A motor shaft in a robot's forearm drives a hollow gear in the wrist through this pinion. Zero is the forearm's front face, positive toward the wrist.

The hollow gear has 72 teeth of module 1.5 with a profile shift of −0.3. Its teeth are 12 mm wide and begin at +46; the shafts are 66 mm apart. A second gear with the same teeth turns on the hollow gear's axis from +32 to +44, and its tips pass 10.95 mm from the pinion's axis. The pinion runs in a sleeve from −44 to +30 that holds two needle bearings without inner rings, for an 18 mm shaft, 16 mm wide and centred at −34 and +21.5. A 1 mm bronze washer lies on each end of the sleeve and has to locate the pinion both ways. A clamping coupling with a 14 mm bore grips from −85 to −65.

Peak torque at the pinion is 27 N m, at up to 500 rpm, the motor's limit. It is greased for life. 200 a year.

The centre distance and the 72-tooth gear leave 16 teeth for the pinion. A shift of +0.3 matches the gear's −0.3 and avoids undercut.

At a pitch radius of 12 mm, 27 N m makes 2.3 kN round the pitch circle and 2.4 kN in all. The teeth overhang the front bearing's middle by 30.5 mm, so the 18 mm shaft bends with 73 N m, which is 128 MPa. The 14 mm tail sees about 50 MPa in torsion.

The needles run straight on the shaft, so it needs a hard, ground skin over a tough core: 16MnCr5, case hardened. Pinion and shaft are one piece, 143 mm long, turned on a centre, hobbed, hardened and ground. A grinding wheel can't cut a sharp corner where the journal meets the shoulder at +31.15, and the washer's bore has only 0.1 mm of room all round the journal for the radius that the wheel would leave. So a relief 0.2 mm deep and 1.5 mm wide runs from +29.65 to the shoulder, clear of the front bearing, which ends at +29.5. The washer has 0.3 mm of room all round there, and wherever it sits, it still covers at least 0.5 mm of the shoulder's flat. The relief leaves 17.6 mm of shaft, which bends with 54 N m; that is 100 MPa before the notch is counted. Its two inner corners are drawn sharp, but must be turned with a radius of 0.2 mm. That still raises the stress there about 2.6 times, to 260 MPa: more than in the bearing, but well under the 450 MPa or so that the hardened steel bears in reversed bending.

A shoulder at +31.15 runs against the front washer with 0.15 mm of play. Behind the rear washer, with as much play, lies a support ring, and behind that a groove takes a standard 18 mm retaining ring. The tail and journal are both smaller than the teeth, so the pinion goes in from the wrist's side.

CAD program (FreeCAD, mm):

```python
"""Bend pinion."""

import math
import FreeCAD as App
import Part
from FreeCAD import Vector

BACKLASH = 0.08
COLLAR_WALL = 30
PINION_BEARING = (9, 12, 16)
WRIST_MODULE = 1.5
PINION_TEETH = 16
PINION_SHIFT = 0.3
SPUR_FACE = 12
PINIONS = {4: (270, 60), 5: (180, 46), 6: (0, 32)}  # axis: where round the bore, where its teeth begin
PINION_TAIL = 85
TAIL_D = 14
END_PLAY = 0.15
GRINDING_RELIEF = (0.2, 1.5)  # depth and width, where the ground journal meets its shoulder; inner corners drawn sharp, turned with a 0.2 radius
SLEEVE_BACK = 44
THRUST_WASHER = (9.1, 13.5, 1)
SUPPORT_RING = (9.05, 12.5, 1.2)
Z = Vector(0, 0, 1)


def polar(r, angle):
    return r * math.cos(math.radians(angle)), r * math.sin(math.radians(angle))


def chamfered(profile, edge):
    """A profile (radius, z), anticlockwise, with its outside corners broken."""
    points, broken = [Vector(r, 0, z) for r, z in profile], []
    for k, p in enumerate(points):
        a, b = p - points[k - 1], points[(k + 1) % len(points)] - p
        shortest = min(a.Length, b.Length)
        a.normalize()
        b.normalize()
        if edge and p.x > 0 and a.cross(b).y < -0.9 and shortest > 2.5 * edge:
            broken += [p - a * edge, p + b * edge]
        else:
            broken.append(p)
    return broken


def turned(profile, edge=0.5):
    points = chamfered(profile, edge)
    return Part.Face(Part.makePolygon(points + points[:1])).revolve(Vector(0, 0, 0), Z, 360)


def band(inner, outer, z0, z1):
    return [(inner, z0), (outer, z0), (outer, z1), (inner, z1)]


def involute(radius, base):
    angle = math.acos(min(base / radius, 1))
    return math.tan(angle) - angle


def spur(module, teeth, shift=0.0, backlash=BACKLASH, tip=1.0, root=1.25):
    """The face of a 20 degree involute wheel with a tooth on +x."""
    pitch, pressure = module * teeth / 2, math.radians(20)
    base, outer, inner = pitch * math.cos(pressure), pitch + module * (tip + shift), pitch - module * (root - shift)
    start = max(base, inner)
    thick = module * (math.pi / 2 + 2 * shift * math.tan(pressure)) - backlash

    def spot(r, tooth, side):
        return Vector(*polar(r, 360 * tooth / teeth + side * math.degrees(thick / 2 / pitch + involute(pitch, base) - involute(r, base))))

    middle = 0.6 * start + 0.4 * outer
    edges = []
    for k in range(teeth):
        if start > inner:
            edges.append(Part.makeLine(spot(inner, k, -1), spot(start, k, -1)))
        edges.append(Part.Arc(*(spot(r, k, -1) for r in (start, middle, outer))).toShape())
        edges.append(Part.makeLine(spot(outer, k, -1), spot(outer, k, 1)))
        edges.append(Part.Arc(*(spot(r, k, 1) for r in (outer, middle, start))).toShape())
        if start > inner:
            edges.append(Part.makeLine(spot(start, k, 1), spot(inner, k, 1)))
        edges.append(Part.makeLine(spot(inner, k, 1), spot(inner, k + 1, -1)))
    return Part.Face(Part.Wire(edges))


def hobbed(blank, module, teeth, z0, z1, shift=0.0):
    """Cuts the tooth gaps of a spur wheel into a turned blank."""
    wheel = spur(module, teeth, shift, tip=1.1).extrude(Z * (z1 - z0))
    wheel.translate(Z * z0)
    gaps = Part.makeCylinder(module * (teeth / 2 + 2), z1 - z0, Z * z0).cut(wheel)
    return blank.cut(gaps)


SUPPORT_Z = -SLEEVE_BACK - THRUST_WASHER[2] - END_PLAY - SUPPORT_RING[2]
PINION_GROOVE = (PINION_BEARING[0] - 0.5, PINION_BEARING[0], SUPPORT_Z - 1.3, SUPPORT_Z)  # DIN 471, 18 x 1.2


def wrist_pinion(axis):
    start, journal, tip = PINIONS[axis][1], PINION_BEARING[0], WRIST_MODULE * (PINION_TEETH / 2 + 1 + PINION_SHIFT)
    edge, shoulder = PINION_GROOVE[2] - 1.6, COLLAR_WALL + THRUST_WASHER[2] + END_PLAY
    deep, wide = GRINDING_RELIEF
    blank = turned([(0, -PINION_TAIL), (TAIL_D / 2, -PINION_TAIL), (TAIL_D / 2, edge - 2), (journal, edge),
                    (journal, shoulder - wide), (journal - deep, shoulder - wide), (journal - deep, shoulder),
                    (journal + 1.4, shoulder), (journal + 1.4, start), (tip, start), (tip, start + SPUR_FACE), (0, start + SPUR_FACE)])
    blank = blank.cut(turned(band(*PINION_GROOVE), 0))
    blank.rotate(Vector(0, 0, 0), Z, 180 / PINION_TEETH)  # the seam falls in a tooth gap
    return hobbed(blank, WRIST_MODULE, PINION_TEETH, start, start + SPUR_FACE, PINION_SHIFT)


result = wrist_pinion(5)
Part.show(result)
```
